- Carries the magnet of an outer-rotor motor round its stator and drives the shaft. Datum: the open rim, positive toward the closed end. Sizes in mm.
- Magnet ring: 39.54 outside, 15 long, starting at 0.1. Half a pole's flux, about 3.33 mWb per metre of length, returns through the cup.
- Shaft: 4.02 to 4.025, its end at 19.8, pressed in; must hold 1.1 N·m.
- Hub face at 15.1, against a bearing's inner ring of 5.6 outside. A fixed lip of 7.8 bore surrounds the hub to 15.9.
- The fixed winding and its plastic reach 17.1, within a 35 circle.
- Encoder ring on the rim: 1 thick, with four 1.5 holes on a 41.7 circle; it must be centred and keyed.
- Outside at most 45; length at most 30.
- Cooling air should pass. Up to 5,500 rpm, oil mist.
- 2,000 a year.

The cup is part of the magnetic circuit, so it must be steel. Free-cutting 11SMnPb30 lets outside, magnet seat and shaft bore be turned in one chucking, which keeps the magnet true to the shaft. Paint protects it from rust.

With 43.2 mm outside and a 39.6 mm bore the wall is 1.8 mm, and the flux density is 3.33 / 1.8 = 1.85 T. The magnet stops on a shoulder at 15.1 mm.

Behind it a pocket is milled to 18.1 mm, which clears the winding's plastic by 1 mm and leaves a 1.5 mm back. Six openings in the back let air through.

The hub is 6.8 mm across and clears the fixed lip by 0.5 mm. Even the least interference, 0.008 mm, takes the thin hub to about its yield point, so the 1.6 N·m expected of the press fit needs a test. A 2 mm hole lets air out as the shaft goes home.

Four 1.4 mm pegs milled on the rim locate the encoder ring. They are 0.9 mm high, so they stay below its face.

The part in FreeCAD (millimetres):

```python
"""Rotor cup."""

import FreeCAD as App
import Part
from FreeCAD import Vector
from math import cos, radians, sin

EDGE, MOUTH, LEAD_IN = 0.2, 0.3, 0.4  # broken edges; chamfers of small and of large fits
AIR_HOLE = 2
AXLE_D = 4
CUP_D = 43.2
CUP_L = 19.6
CUP_BORE = 39.6  # the wall carries the magnet's flux at 1.85 T
CUP_BACK_T, POCKET_D, HUB_D, HUB_DEPTH, STEP_D, STEP_H = 1.5, 38, 6.8, 4.7, 16, 1
VENTS, VENT_R, VENT_W, VENT_SWEEP = 6, 13.5, 7, 16  # cooling openings
MAGNET_L = 15
MAGNET_SET_BACK = 0.1
SEAT_DEPTH = MAGNET_SET_BACK + MAGNET_L
PEGS = 4
PEG_PCD = 41.7
PEG_D = 1.4
PEG_H = 0.9

Z = Vector(0, 0, 1)


def polar(r, angle):
    return Vector(r * cos(radians(angle)), r * sin(radians(angle)), 0)


def circle_of(diameter, count, start=0):
    return [polar(diameter / 2, start + 360 * k / count) for k in range(count)]


PEG_HOLES = circle_of(PEG_PCD, PEGS)


def chamfered(corners):
    """Corners (diameter, z) or (diameter, z, chamfer) of a turned outline, as points (radius, 0, z)."""
    plain = [Vector(c[0] / 2, 0, c[1]) for c in corners]
    points = []
    for k, corner in enumerate(corners):
        sides = (plain[k - 1], plain[(k + 1) % len(plain)]) if len(corner) > 2 else ()
        points += [plain[k] + (side - plain[k]).normalize() * corner[2] for side in sides] or [plain[k]]
    return points


def half_section(corners):
    """The face that a turned piece is revolved from."""
    points = chamfered(corners)
    return Part.Face(Part.makePolygon(points + points[:1]))


def arc_slot(r, width, sweep):
    """A round-ended slot along an arc about the origin, centred on +x."""
    inner, outer, half = r - width / 2, r + width / 2, sweep / 2
    start_tip = polar(r, -half) + polar(width / 2, -half - 90)
    end_tip = polar(r, half) + polar(width / 2, half + 90)
    arcs = [
        Part.Arc(polar(outer, -half), polar(outer, 0), polar(outer, half)),
        Part.Arc(polar(outer, half), end_tip, polar(inner, half)),
        Part.Arc(polar(inner, half), polar(inner, 0), polar(inner, -half)),
        Part.Arc(polar(inner, -half), start_tip, polar(outer, -half)),
    ]
    return Part.Face(Part.Wire([arc.toShape() for arc in arcs]))


CUP_OUTSIDE = [(CUP_D, 0), (CUP_D, CUP_L, LEAD_IN), (STEP_D, CUP_L), (STEP_D, CUP_L + STEP_H, EDGE)]
CUP_HUB = [(AIR_HOLE, CUP_L + STEP_H), (AIR_HOLE, SEAT_DEPTH + HUB_DEPTH), (AXLE_D, SEAT_DEPTH + HUB_DEPTH), (AXLE_D, SEAT_DEPTH, MOUTH)]
CUP_INSIDE = [(CUP_BORE, SEAT_DEPTH), (CUP_BORE, 0, MOUTH)]

cup = half_section(CUP_OUTSIDE + CUP_HUB + CUP_INSIDE).revolve(Vector(0, 0, 0), Z, 360)

# room for the coil ends, between hub and magnet shoulder
pocket_h = CUP_L - CUP_BACK_T - SEAT_DEPTH
seat = Vector(0, 0, SEAT_DEPTH)
pocket = Part.makeCylinder(POCKET_D / 2, pocket_h, seat).cut(Part.makeCylinder(HUB_D / 2, pocket_h, seat))
cup = cup.cut(pocket)

vent = arc_slot(VENT_R, VENT_W, VENT_SWEEP).translated(Vector(0, 0, CUP_L)).extrude(Vector(0, 0, -CUP_BACK_T))
cup = cup.cut([vent.rotated(Vector(0, 0, 0), Z, 360 * k / VENTS) for k in range(VENTS)])

pegs = [Part.makeCylinder(PEG_D / 2, PEG_H, p, -Z) for p in PEG_HOLES]
cup = cup.multiFuse(pegs).removeSplitter()
peg_ends = [e for e in cup.Edges if e.CenterOfMass.z < -PEG_H + 0.01]
cup = cup.makeChamfer(EDGE, peg_ends)

result = cup
Part.show(result)
```
